The outfeed of a packaging machine has a glazed gate. Design its upright, one piece for both the hinged and the free side. Heights are from its lower end.

- The gate turns between two plastic blocks 848 mm apart. An M8 cap screw in each end of the hinged upright is the pivot.
- Two 45 mm square rails meet it at heights 40 and 807 mm, each with an M8 thread in its end.
- A 6 mm polycarbonate pane must be held along its edge, with room to expand.
- Two 25 mm blocks, which the pane is bolted to, are screwed on with M5 at heights 120 and 700, 15.5 mm from the pane's mid-plane.
- On the free side a lock plate is held by two M6 screws, 55 and 80 mm below the top, square to the pane. The lock holds with 500 N.
- The gate weighs about 12.5 kg. 80 uprights a year.

A 45 mm slotted aluminium profile does most of this as sawn: its 8.2 mm slots, 9 mm deep, hold the 6 mm pane loosely, and its core takes the end threads. At 80 a year I buy the bar and only saw, drill and tap.

The length is 847 mm, which leaves 1 mm of play between the blocks. Both ends are tapped M8, 24 mm deep, for the pivot screws.

Cross holes of 9 mm at 40 and 807 mm let M8 screws through into the rails. Holes of 5.5 mm at 120 and 700 mm, 15.5 mm off the middle, take the blocks' screws.

The lock's M6 threads run right through, from one slot's floor to the opposite one. The holes for the rails and blocks run right through too, so the same piece serves either side of the gate as it stands. It must not be turned round: its block holes would then lie on the wrong side of the pane, 31 mm from where they belong. The 27 mm of metal between the floors gives about 10 mm of M6 thread on each side of the 6.8 mm core. That is plenty for 500 N on two screws.

The model, in FreeCAD:

```python
"""Gate stile."""

import FreeCAD as App
import Part
from FreeCAD import Vector

CLEAR = {3: 3.4, 4: 4.5, 5: 5.5, 6: 6.6, 8: 9, 10: 11, 12: 13.5, 20: 22}
UP = Vector(0, 0, 1)
FAR = Vector(0, 1, 0)
INWARD = Vector(1, 0, 0)
STILE, STILE_WALL, STILE_SLOT, STILE_CORE = 45, 2.5, (8.2, 9), 6.8
DOOR_RAIL_DROP = 40
PANE_T = 6
GATE_BLOCK_Z = (120, 700)
ARMATURE_BOLTS = (55, 80)
GATE_Z = (920, 1767)
CORNER_BLOCK = (25, 50)
BLOCK_IN = (PANE_T + CORNER_BLOCK[0]) / 2
GATE_RAIL_Z = (DOOR_RAIL_DROP, GATE_Z[1] - GATE_Z[0] - DOOR_RAIL_DROP)


def point(axis, at, u, v):
    """The point at a distance along an axis; its other coordinates are u and v, in the order x, y, z."""
    return {"X": Vector(at, u, v), "Y": Vector(u, at, v), "Z": Vector(u, v, at)}[axis]


def either(half):
    return -half, half


def drill(shape, axis, d, span, spots=((0, 0),)):
    direction = {"X": INWARD, "Y": FAR, "Z": UP}[axis]
    for u, v in spots:
        shape = shape.cut(Part.makeCylinder(d / 2, span[1] - span[0], point(axis, span[0], u, v), direction))
    return shape


def grid(us, vs):
    return [(u, v) for u in us for v in vs]


def stile_bar(length):
    half, wall = STILE / 2, STILE_WALL
    rib = 7.5
    bar = Part.makeBox(STILE, STILE, length, Vector(-half, -half, 0))
    slot = Part.makeBox(2 * STILE_SLOT[1], STILE_SLOT[0], length, Vector(half - STILE_SLOT[1], -STILE_SLOT[0] / 2, 0))
    pocket = Part.makeBox(half - wall - rib, half - wall - rib, length, Vector(rib, rib, 0))
    for angle in (0, 90, 180, 270):
        bar = bar.cut(slot.rotated(Vector(0, 0, 0), UP, angle))
        bar = bar.cut(pocket.rotated(Vector(0, 0, 0), UP, angle))
    return drill(bar, "Z", STILE_CORE, (0, length))


def armature_holes(shape, length):
    """Tapped right through, from the floor of one slot to the other's."""
    return drill(shape, "Y", 6, either(STILE), grid([0], [length - drop for drop in ARMATURE_BOLTS]))


def glazing_bar(length):
    bar = stile_bar(length)
    for span in ((0, 24), (length - 24, length)):
        bar = drill(bar, "Z", 8, span)
    return bar


def stile_holes(rails, blocks):
    """(diameter, spots) of the holes along the leaf."""
    return (CLEAR[8], grid([0], rails)), (CLEAR[5], grid([BLOCK_IN], blocks))


GATE_STILE_HOLES = stile_holes(GATE_RAIL_Z, GATE_BLOCK_Z)
length = GATE_Z[1] - GATE_Z[0]

upright = glazing_bar(length)
for d, spots in GATE_STILE_HOLES:
    upright = drill(upright, "X", d, either(STILE), spots)
upright = armature_holes(upright, length)

result = upright
Part.show(result)
```
